Background: a sliding carriage trips inductive switches that stand on the machine's table. This part holds up to two of them and lets a fitter set where they trip. Positions are from the midpoint between the two switches.

- Switches: 18 mm high and 18 mm wide, sensing centres 16 mm to each side, cables leaving at the far ends. Each reaches 43 mm from the midpoint and has two M3 screws, 35 mm out and 5.5 mm to each side of the line.
- The flag passes 25 mm above the table and needs a 2 mm gap.
- Table threads: M5, 25 mm to each side, on a line 16 mm beside the switches' line.
- Setting range: 2 mm each way along the travel. The carriage has 3 mm to run after a switch trips.
- Room: 55 mm lengthwise each way; 19 mm on the side away from the M5 threads.
- Load: two 25 g switches. Yearly need: 160.

The heights leave no choice of thickness: 25 mm to the flag, less the 2 mm gap and the 18 mm switch, is 5 mm. A flat S235 plate of that thickness also takes the M3 threads directly.

The outline is cut from plate, 88 x 37 mm with 2 mm corners, and just covers both switches lengthwise. It reaches 12 mm past the switches' line on the tight side and 25 mm on the other, where the M5 screws stand clear of the switches and can be loosened with them in place.

Those screws pass through slots 5.5 mm wide and 9.5 mm long that give 2.25 mm of movement each way: the 2 mm asked for and 0.25 mm of play round the screw. Even at the end of the slots, 0.75 mm of the carriage's 3 mm remains. The four M3 holes are tapped in a jig, so either switch place can be used.

The part in FreeCAD (millimetres):

```python
"""Switch base. Takes two switches back to back; its slots trim the point where they trip."""

import FreeCAD as App
import Part
from FreeCAD import Vector

CLEAR = {3: 3.4, 4: 4.5, 5: 5.5, 6: 6.6, 8: 9, 10: 11, 12: 13}
STROKE_IN = 44
CORNER_ZONE = 12  # neighbouring grips would meet 17 in; only one of the two may come in further than this
SWITCH_HOLES = [(19, -5.5), (19, 5.5)]
SWITCH_PITCH = STROKE_IN - CORNER_ZONE
BASE_T, BASE_L, BASE_SIDES, BASE_SCREWS = 5, 88, (-25, 12), [(-25, -16), (25, -16)]
BASE_SETTING = 2  # each way, less than the overtravel
BASE_HOLES = [(side * (SWITCH_PITCH / 2 + x), y) for side in (-1, 1) for x, y in SWITCH_HOLES]


def slot(x, y, half, r, height):
    a, b = Vector(x - half, y - r, 0), Vector(x + half, y - r, 0)
    c, d = Vector(x + half, y + r, 0), Vector(x - half, y + r, 0)
    wire = Part.Wire([
        Part.LineSegment(a, b).toShape(),
        Part.Arc(b, Vector(x + half + r, y, 0), c).toShape(),
        Part.LineSegment(c, d).toShape(),
        Part.Arc(d, Vector(x - half - r, y, 0), a).toShape(),
    ])
    return Part.Face(wire).extrude(Vector(0, 0, height))


base = Part.makeBox(BASE_L, BASE_SIDES[1] - BASE_SIDES[0], BASE_T, Vector(-BASE_L / 2, BASE_SIDES[0], 0))
base = base.makeFillet(2, [e for e in base.Edges if e.BoundBox.ZLength > BASE_T / 2])
cuts = [slot(x, y, BASE_SETTING, CLEAR[5] / 2, BASE_T) for x, y in BASE_SCREWS]
cuts += [Part.makeCylinder(3 / 2, BASE_T, Vector(x, y, 0)) for x, y in BASE_HOLES]
base = base.cut(cuts)

result = base
Part.show(result)
```
